Please design the long horizontal members of a free-standing test frame. Each one joins two upright posts whose facing sides are 1180 mm apart. The posts are 20 mm square. Each has a slot down the middle of its face, 6.2 mm wide at the mouth and 11 mm wide behind a 1.8 mm lip, with a 5 mm access hole from the far side on your member's centreline.

On the upper members lie two cross members, centred 151 mm either side of the middle. Bought corner brackets hold them down 180 mm either side of the middle, on the centreline of your top face, with M5 nuts made for a 6 mm slot. The cross members bring about 25 N, shared equally. Sag should stay below 3 mm. The floor is wet. We need 20 a year, all alike, and the frame must come apart with a hex key.

The corner brackets' nuts want a 6 mm slot, so I take stock 20 × 20 mm aluminium profile with a slot in every face. It doesn't rust, and it only needs sawing to 1180 mm and tapping at the ends.

The load puts 12.5 N at 439 mm from each end, a moment of 5.5 N m; the rail's own weight of 5.6 N adds 0.8 N m. With a second moment of area of about 7,300 mm⁴, the stress is about 9 MPa and the sag about 1.8 mm, three fifths of what is allowed.

For the ends, I tap the profile's own 4.2 mm centre bore M5, 14 mm deep. A button-head screw started there slides its head into the post's slot, and a key through the access hole tightens it. That needs no outside bracket at the posts. Both ends are the same and the section is symmetrical, so a rail fits at top or bottom and either way round.

The model, in build123d:

```python
"""Long rail, drawn upright: its length runs along Z, and z = 0 is its middle."""

from build123d import *

PROFILE, PROFILE_CORNER, PROFILE_BORE = 20, 1.5, 4.2
SLOT_W, SLOT_LIP, SLOT_INNER_W, SLOT_SHOULDER, SLOT_FLOOR_W, SLOT_DEPTH = 6.2, 1.8, 11, 3.4, 5.6, 6.1
LONG_RAIL = 1180
END_TAP, END_TAP_DEPTH, KEY_HOLE = 5, 14, 5  # blind joints: a button screw in each rail end, a key hole opposite
SLOT_FLANK = [(width / 2, PROFILE / 2 - depth) for width, depth in
              ((SLOT_W, 0), (SLOT_W, SLOT_LIP), (SLOT_INNER_W, SLOT_LIP), (SLOT_INNER_W, SLOT_SHOULDER), (SLOT_FLOOR_W, SLOT_DEPTH))]


def profile_section():
    with BuildSketch() as section:
        RectangleRounded(PROFILE, PROFILE, PROFILE_CORNER)
        with PolarLocations(0, 4):
            Polygon(*SLOT_FLANK[::-1], *[(-x, y) for x, y in SLOT_FLANK], align=None, mode=Mode.SUBTRACT)
        Circle(PROFILE_BORE / 2, mode=Mode.SUBTRACT)
    return section.sketch


length = LONG_RAIL
tapped = True
key_holes = ()

with BuildPart() as part:
    extrude(profile_section(), length / 2, both=True)
    if tapped:
        with Locations(Pos(0, 0, length / 2), Pos(0, 0, -length / 2) * Rot(180, 0, 0)):
            Hole(END_TAP / 2, END_TAP_DEPTH)
    for axis, z in key_holes:
        with Locations((0, 0, z)):
            Cylinder(KEY_HOLE / 2, PROFILE, rotation=(0, 90, 0) if axis == "X" else (90, 0, 0), mode=Mode.SUBTRACT)

result = part.part
```
